Draw the propeller for the two rotors of a 7-inch quadcopter that turn clockwise seen from above. Two a craft makes 10,000 a year.

Datum: the motor's propeller seat, z up. The seat is 11 mm across. A 5 mm shaft stands 14.2 mm above it and takes an M5 nut 7.1 mm high with an 11.8 mm flange, which needs its full height of thread. The drive goes through the clamped faces. Below the seat, the motor is 33 mm across and its rim lies 3.1 mm down.

The neighbouring rotor's axis is 194 mm away with a disc of the same size, and the edge of the frame's top plate, level with the hub, is 96 mm from this rotor's axis, so stay within 180 mm diameter. Each rotor must lift 24 N at 22,000 rpm, from a motor that gives 0.35 N m for seconds. It will hit grass, and owners change it themselves.

Centrifugal pull and thrust load the root together. One blade weighs about 2.1 g, centred near 37 mm, so at 22,000 rpm it pulls 0.0021 x 2,304² x 0.037 = 410 N. That calls for a strong plastic, and the volume pays for a mould: PA6-GF30, injection moulded.

Three blades fill a 178 mm disc, with a pitch of about 100 mm toward the tip. Each blade is about 3.6 mm thick where it leaves the hub, roughly 29 mm² in section, which gives a mean stress of 14 MPa from the pull. Thrust adds bending: 24 / 3 = 8 N, centred about 55 mm out from the hub, makes 440 N mm, and on a section modulus of about 11 mm³ that is 40 MPa. The blade's mass lies about 1 mm above the middle of the root, so the pull bends it back and relieves this. Without that relief the root bears 54 MPa, about half the strength of moist PA6-GF30. A 1 mm fillet eases the join. Thickness falls to 0.7 mm at the tip. The edges are never thinner than 0.4 mm, so that the glass-filled melt reaches them.

The hub is 13 mm across and 7 mm thick, which leaves the nut its full thread. It has 1° of draft both up and down from mid-height, a 5.1 mm bore and three blind cored holes in the underside, one between each two blades.

The mould parts along the blades' edges, and mid-height of the hub lies within their thickness. In a hub that narrowed upward only, the draft would be an undercut of about 0.06 mm in the lower mould half, so the hub's lower half narrows downward. Between the blades this leaves a step of 0.14 mm at the parting line; it faces up, so it leaves the upper mould half freely.

The anticlockwise propeller fits the same shaft, and a craft with the wrong one flips at take-off. So "CW" and an arrow stand on top of each blade near the hub, 3 mm high and raised 0.2 mm; on one blade alone they would put the propeller out of balance. The anticlockwise propeller's designer is asked for "CCW" and an arrow of the same size.

CAD program (CadQuery, mm):

```python
"""Propeller CW."""

import math
import cadquery as cq

SIDES = (1, -1)
HUB_D, HUB_H, HUB_BORE, BLADES, CAMBER, DRAFT = 13, 7, 5.1, 3, 0.04, 1
ROOT_FILLET = 1
LAND = 0.4  # the blade's edges are no thinner, so that the glass nylon fills them
HUB_CORE_R, HUB_CORE_D, HUB_CORE_DEPTH = 4.5, 1.8, 5  # a cored hole between each two blades, in the underside
HUB_SKIRT_D = 13.15  # the hub's lower half at the parting line, from where it narrows downward
BLADE = [(3, -4.6, 4.6, 3.2, 3.9, 4, 2.2), (7.5, -4.7, 4.9, 2.4, 4.8, 3.6, 1.7), (12, -5.5, 6.4, 1.4, 6.1, 2.9, 1.1), (19, -6.8, 8.7, 0.9, 7.4, 2.4, 0.7), (26, -7.3, 9.8, 0.9, 8, 2.1, 0.5),
         (33, -7.4, 10.2, 1, 8, 1.9, LAND), (40, -7.1, 10.2, 1.3, 7.7, 1.7, LAND), (47, -6.7, 10, 1.7, 7.2, 1.55, LAND), (54, -6.2, 9.6, 2.1, 6.6, 1.4, LAND), (61, -5.6, 8.9, 2.4, 6, 1.25, LAND),
         (68, -5, 8, 2.7, 5.6, 1.1, LAND), (75, -4.4, 6.9, 2.9, 5.2, 1, LAND), (82, -3.7, 5.5, 3.1, 4.8, 0.85, LAND), (89, -3.1, 3.9, 3.3, 4.5, 0.7, LAND)]
AIRFOIL = [(0, 0), (0.2, 0.42), (0.45, 0.83), (0.7, 1), (0.88, 0.8), (1, 0.2)]  # share of the chord, share of the thickness above the edges'
BLADE_TIP = [(88.9, -3.6), (87.6, 2), (83, 5.8)]
MARK_R, MARK_RISE = 16, 0.2  # the marks' foot from the axis; their height above the blade
# C, W and an arrow, as read from above with the blade's tip upward
MARK = [[(-4.4, 0), (-3, 0), (-3, 0.6), (-4.1, 0.6), (-4.4, 0.9), (-4.4, 2.1), (-4.1, 2.4), (-3, 2.4), (-3, 3), (-4.4, 3), (-5, 2.4), (-5, 0.6)],
        [(-2.3, 3), (-1.6, 0), (-1, 0), (-0.6, 1.6), (-0.2, 0), (0.4, 0), (1.1, 3), (0.5, 3), (0.1, 1.2), (-0.3, 3), (-0.9, 3), (-1.3, 1.2), (-1.7, 3)],
        [(1.8, 1.2), (3.2, 1.2), (3.2, 0), (5, 1.5), (3.2, 3), (3.2, 1.8), (1.8, 1.8)]]


def camber_line(row):
    """Points (y, z, half thickness) from the trailing to the leading edge."""
    _, y0, y1, z0, z1, thick, edge = row
    y0, y1 = y0 + edge / 2, y1 - edge / 2
    return [(y0 + u * (y1 - y0), z0 + u * (z1 - z0) + 4 * CAMBER * (y1 - y0) * u * (1 - u), (edge + share * (thick - edge)) / 2) for u, share in AIRFOIL]


def blade_section(row):
    """Back and face, joined by a round nose and a round tail."""
    spots, line = [u for u, _ in AIRFOIL], camber_line(row)
    upper, lower = ([cq.Vector(row[0], y, z + s * half) for y, z, half in line] for s in SIDES)
    back, face = (cq.Edge.makeSpline(points, parameters=spots) for points in (upper, lower))

    def round_end(k, reach):
        start, end = (edge.positionAt(k, mode="parameter") for edge in (back, face))
        start_dir, end_dir = (edge.tangentAt(k, mode="parameter") for edge in (back, face))
        return cq.Edge.makeBezier([start, start + start_dir * reach, end + end_dir * reach, end])

    nose, tail = round_end(1, 1.2 * line[-1][2]), round_end(0, -1.2 * line[0][2])
    return cq.Wire.assembleEdges([back, nose, face, tail])


def turned(body, angle):
    return body.rotate((0, 0, 0), (0, 0, 1), angle)


def hub_cone(bottom_r, top_r, height):
    """A cone on the XY plane, with its seam between two blades."""
    return turned(cq.Workplane(obj=cq.Solid.makeCone(bottom_r, top_r, height)), 60)


def hub_cores():
    core = cq.Solid.makeCone(HUB_CORE_D / 2, HUB_CORE_D / 2 - 0.1, HUB_CORE_DEPTH)
    return cq.Workplane().polarArray(HUB_CORE_R, 180 / BLADES, 360, BLADES).eachpoint(lambda loc: core.moved(loc))


def make_propeller_ccw():
    beyond_tip = (
        cq.Workplane()
        .spline(BLADE_TIP)
        .lineTo(BLADE_TIP[-1][0], 12)
        .lineTo(95, 12)
        .lineTo(95, BLADE_TIP[0][1])
        .close()
        .extrude(HUB_H)
    )
    blade = cq.Workplane(obj=cq.Solid.makeLoft([blade_section(row) for row in BLADE])).cut(beyond_tip)

    propeller = hub_cone(HUB_D / 2, HUB_D / 2 - HUB_H * math.tan(math.radians(DRAFT)), HUB_H)
    for i in range(BLADES):
        propeller = propeller.union(turned(blade, i * 360 / BLADES))
    hub = propeller.faces("%CONE").val()
    propeller = propeller.newObject([edge for root in hub.innerWires() for edge in root.Edges()]).fillet(ROOT_FILLET)
    # The lower mould half's share of the hub; it covers the feet of the fillets there
    skirt = hub_cone(HUB_SKIRT_D / 2 - HUB_H / 2 * math.tan(math.radians(DRAFT)), HUB_SKIRT_D / 2, HUB_H / 2)
    bore = cq.Workplane().circle(HUB_BORE / 2).extrude(HUB_H)
    return propeller.union(skirt).cut(bore).cut(hub_cores())


def turning_marks(plain):
    """The marks on every blade, cut from a copy of the propeller that stands higher by their rise."""
    letters = cq.Workplane()
    for outline in MARK:
        letters = letters.polyline([(MARK_R + v, -u) for u, v in outline]).close()
    letters = letters.extrude(2 * HUB_H, both=True)
    marks = letters
    for i in range(1, BLADES):
        marks = marks.union(turned(letters, i * 360 / BLADES))
    return marks.intersect(plain.translate((0, 0, MARK_RISE)))


propeller = make_propeller_ccw().mirror("XZ")
result = propeller.union(turning_marks(propeller))  # after the mirror, so that they read right
```
